This cover closes the gearbox that is also the swinging arm of a robot vacuum's left wheel. Measure from the pivot axis along the arm, and outward from the gearbox's face. Steel gear pins of 2 mm stand at 20 and 40 mm and reach 0.8 mm past the face; the axle's 9 x 5 mm bush sits at 60 mm. Four 2.2 mm screws lie at 30 and 50 mm, 19.5 mm to either side. The outer pivot turns in an 8.3 mm saddle, 3.3 to 4.8 mm out. A spring hooks on 23.5 mm above the pivot, at 115° to the arm, and pulls with 20 N; that lever passes a 3.2 mm slot, whose upright rear end stops the arm's 26° fall; the slot's front 7 mm widen to 7.4 mm inboard, so that a pin for the switch can pass. With the wheel up, a rib of the wheel housing bears on the upper screw ear at 50 mm, on case and cover alike, and carries the robot's weight. Near the hook, a switch lever must be pressed at the end of the fall; its tip lies 5.4 mm inboard when free and 4 mm when pressed. Room outward is 6.2 mm, where the axle's end drops through the floor's opening. Grease inside, dust outside; 100,000 a year.

The spring never lets go, so the cover must not creep. Glass-filled PA6 holds the pull, the pressed bush and the pivot in one moulding.

The plate is 2 mm thick, and the spring pulls in its plane. The lever tapers from 16.6 mm at the pivot to 6 mm at the eye. Its bending stress stays below 6 MPa, and the taper sets its rear edge upright at the bottom of the swing, flat against its stop.

A hollow stub of 8 mm forms the pivot. The bush seat is straight for its last 2.8 mm and then flares as a lead-in. For the gear pins I make one round hole of 2.05 mm and one slot 0.5 mm longer along the arm, so both pins enter even if case and cover shrink differently. Both holes are blind and keep the grease in; a 1.2 mm lap does the same round the pivot end. A 3 mm finger, 6.8 mm long, works the switch.

CAD program (FreeCAD, mm):

```python
"""Left gear cover. x runs along the arm from the pivot axis and z outward; the gearbox's face lies at z = 14.2 (CASE_H)."""

import math
import FreeCAD as App
import Part
from FreeCAD import Vector

WALL = 2
DRAFT = 1  # degrees
DEEP_DRAFT = 0.6  # on tall walls
SMALL_BORE = 2.5
SMALL_BOSS = 4.6
PRESS = 0.06
GRIP = 2.8  # length of a seat that goes without draft
SIDES = (-1, 1)  # left, right
MODULE = 0.8
PINION_TEETH = 10
GEAR_TEETH = 40
GEAR_W, GEAR_STEP = 3.5, 3.9
STAGE = MODULE * (PINION_TEETH + GEAR_TEETH) / 2
ARM_L = 3 * STAGE
ARM_SLOPE = 12
ARM_DROP = 26
CASE_H = 14.2
STUB_D = 8
GEAR_LEVELS = [WALL + 0.4 + k * GEAR_STEP for k in range(3)]
CASE_SCREWS = [(u, s * 19.5) for u in (1.5 * STAGE, 2.5 * STAGE) for s in SIDES]
EAR_L, EAR_W, EAR_SWING = 23.5, 6, ARM_DROP / 2  # the spring's lever
EAR_ROOT = EAR_W + 2 * EAR_L * math.sin(math.radians(EAR_SWING))  # it tapers, so that one edge stands upright at each end of its swing
FINGER, FINGER_D, FINGER_L = (1.2, 3.6), 3, 6.8  # the pin on it that works the wheel-drop switch: beyond the spring's eye, and ahead of it
PIN_SLOT = 0.5
AXLE_D = 5
BUSH_D, BUSH_L, BUSH_Z = 9, 5, (1.1, CASE_H)
SPRING_EYE = 2


def sin(angle):
    return math.sin(math.radians(angle))


def cos(angle):
    return math.cos(math.radians(angle))


def polar(r, angle, x=0, y=0):
    return x + r * cos(angle), y + r * sin(angle)


def wrap(*rounds):
    """The outline that a band takes round circles (x, y, r), listed counter-clockwise."""
    normals = []
    for (x0, y0, r0), (x1, y1, r1) in zip(rounds, rounds[1:] + rounds[:1]):
        normals.append(math.degrees(math.atan2(y1 - y0, x1 - x0) - math.acos((r0 - r1) / math.hypot(x1 - x0, y1 - y0))))
    edges = []
    for k, (x, y, r) in enumerate(rounds):
        start, sweep = normals[k - 1], (normals[k] - normals[k - 1]) % 360
        x1, y1, r1 = rounds[(k + 1) % len(rounds)]
        a, b, c = [Vector(*polar(r, start + sweep * t, x, y), 0) for t in (0, 0.5, 1)]
        edges.append(Part.Arc(a, b, c).toShape())
        edges.append(Part.LineSegment(c, Vector(*polar(r1, normals[k], x1, y1), 0)).toShape())
    return Part.Face(Part.Wire(edges))


def stadium(w, h, x=0, y=0):
    dx, dy, r = max(w - h, 0) / 2, max(h - w, 0) / 2, min(w, h) / 2
    return wrap((x - dx, y - dy, r), (x + dx, y + dy, r))


def prism(profile, a, b):
    """A profile extruded from z = a up to z = b."""
    return profile.translated(Vector(0, 0, a)).extrude(Vector(0, 0, b - a))


def rod(d, a, b, x=0, y=0, draft=DRAFT):
    """A round from z = a, where it measures d, to z = b, narrowing toward b by the draft."""
    base, way, length = Vector(x, y, a), Vector(0, 0, math.copysign(1, b - a)), abs(b - a)
    if not draft:
        return Part.makeCylinder(d / 2, length, base, way)
    return Part.makeCone(d / 2, d / 2 - length * math.tan(math.radians(draft)), length, base, way)


def press_seat(d, x, floor, mouth):
    """The seat of a pressed bush: straight at its floor, then drafted as a lead-in."""
    grip = floor + math.copysign(GRIP, mouth - floor)
    return [rod(d - PRESS, floor, grip, x, draft=0), rod(d - PRESS, grip, mouth, x, draft=-DRAFT)]


def case_outline():
    return wrap((0, 0, 15), (STAGE, 0, 19.3), (ARM_L, 0, 19.3), (STAGE, 0, 19.3))


def case_room(by=0):
    return wrap((0, 0, 13.2 + by), (STAGE, 0, 17.5 + by))


side = -1

top = CASE_H + WALL
way = -side * (90 + ARM_SLOPE + EAR_SWING)
eye = polar(EAR_L, way)
finger = polar(FINGER[1], way - side * 90, *polar(EAR_L + FINGER[0], way))

plate = prism(case_outline(), CASE_H, top)
plate = plate.multiFuse(
    [rod(SMALL_BOSS + 0.6, CASE_H, top, *point, draft=0) for point in CASE_SCREWS]
    + [
        prism(wrap((0, 0, EAR_ROOT / 2), (*eye, EAR_W / 2)), CASE_H, top),
        prism(wrap((*eye, 2.6), (*finger, FINGER_D / 2 + 0.3)), CASE_H, top),
    ]
).removeSplitter()

# lap that keeps the grease in
lap = prism(case_room(-0.3), CASE_H - 1.2, CASE_H)
lap = lap.cut(prism(case_room(-1.3), CASE_H - 2, CASE_H + 1))
lap = lap.cut(Part.makeBox(ARM_L, 50, 4, Vector(STAGE, -25, CASE_H - 2)))

cover = plate.multiFuse([
    rod(FINGER_D + 0.1, CASE_H, CASE_H - FINGER_L, *finger, draft=DEEP_DRAFT),
    lap,
    rod(5, CASE_H, GEAR_LEVELS[2] - 0.3, STAGE),
    rod(5, CASE_H, GEAR_LEVELS[2] + GEAR_W + 0.15, 2 * STAGE),
    rod(12, top, top + 1, draft=0),
    rod(STUB_D, top + 1, top + 4, draft=0),
    rod(12.6, top, top + 4, ARM_L),
]).removeSplitter()

cover = cover.cut(rod(STUB_D - 3.6, top + 4, top))
for seat in press_seat(BUSH_D, ARM_L, BUSH_Z[1] + BUSH_L, CASE_H):
    cover = cover.cut(seat)
cover = cover.cut(rod(AXLE_D + 1, CASE_H - 2, top + 4, ARM_L, draft=0))
cover = cover.cut(rod(SPRING_EYE, CASE_H - 2, top + 4, *eye, draft=0))
for point in CASE_SCREWS:
    cover = cover.cut(rod(SMALL_BORE, CASE_H - 2, top + 4, *point, draft=0))
cover = cover.cut(prism(stadium(2.05 + PIN_SLOT, 2.05, STAGE), 0, top - 1))
cover = cover.cut(rod(2.05, 0, top - 1, 2 * STAGE, draft=0))

result = cover.removeSplitter()
Part.show(result)
```
